The wings of a small flapping robot are clear film, 0.023 mm thick, stiffened by round carbon ribs of 0.5 mm. Something must hold each rib flat on the film.

- One design should serve two ribs, 86 mm and 96 mm long.
- On some wings both lie together. The longer one starts 1.2 mm beside the other, 6 mm down from its root, and they spread at 51 degrees, so the holders must not pile up there.
- The wing beats 15 times a second, under a mean air load of about 10 Pa. The film must stay free to bend at the rib's root.
- All wings together may weigh only a few grams.
- Six per craft, 120 a year, fitted by hand.

Gluing a round rod to film gives only a line of contact. A strip of self-adhesive PET over the rib holds it along its length and weighs next to nothing. It is the wing's own thickness, 0.023 mm, so it adds little stiffness beside the rib.

The strip is cut flat and folded to a ridge with a foot at each side. The crest has an inner radius of 0.25 mm, which is the rib's own. Each foot has 2 mm of flat, so 84 mm of tape has 336 mm² of adhesive on the film. The lower folds have a radius of 0.4 mm.

A length of 84 mm serves both ribs. On the 86 mm rib it starts at the root. On the 96 mm rib it starts 7 mm along, where the ribs have spread enough for two tapes 5.5 mm wide to lie side by side, and it still ends 5 mm short of the tip.

The model, in build123d:

```python
"""Long rib tape."""

import math
from build123d import *

FILM = 0.023
FOLD_R = 0.4
RIB_TAPE_FOOT, RIB_TAPE_ANGLE = 2, 50
LONG_RIB_TAPE = 84
RIB_D = 0.5


def folded_section(legs, angles, radii):
    """Film that starts along +x: straight legs, with a bend of that angle and inner radius between each two."""
    with BuildSketch(mode=Mode.PRIVATE) as section:
        with BuildLine():
            run = Line((0, 0), (legs[0], 0))
            for leg, angle, radius in zip(legs[1:], angles, radii):
                bend = JernArc(run @ 1, run % 1, radius + FILM / 2, angle)
                run = Line(bend @ 1, bend @ 1 + (bend % 1) * leg)
        trace(line_width=FILM)
    return section.sketch


def rib_folds():
    """A foot on each side of the rib, and a ridge over it."""
    slope = math.radians(RIB_TAPE_ANGLE)
    slant = ((RIB_D - FILM) / 2 + (RIB_D + FILM) / 2 * math.cos(slope) - (FOLD_R + FILM / 2) * (1 - math.cos(slope))) / math.sin(slope)
    return (RIB_TAPE_FOOT, slant, slant, RIB_TAPE_FOOT), (RIB_TAPE_ANGLE, -2 * RIB_TAPE_ANGLE, RIB_TAPE_ANGLE), (FOLD_R, RIB_D / 2, FOLD_R)


folds = rib_folds()
length = LONG_RIB_TAPE

section = folded_section(*folds)
with BuildPart() as tape:
    with BuildSketch(Plane.XZ):
        with Locations((-section.bounding_box().center().X, FILM / 2)):
            add(section)
    extrude(amount=-length)

result = tape.part
```
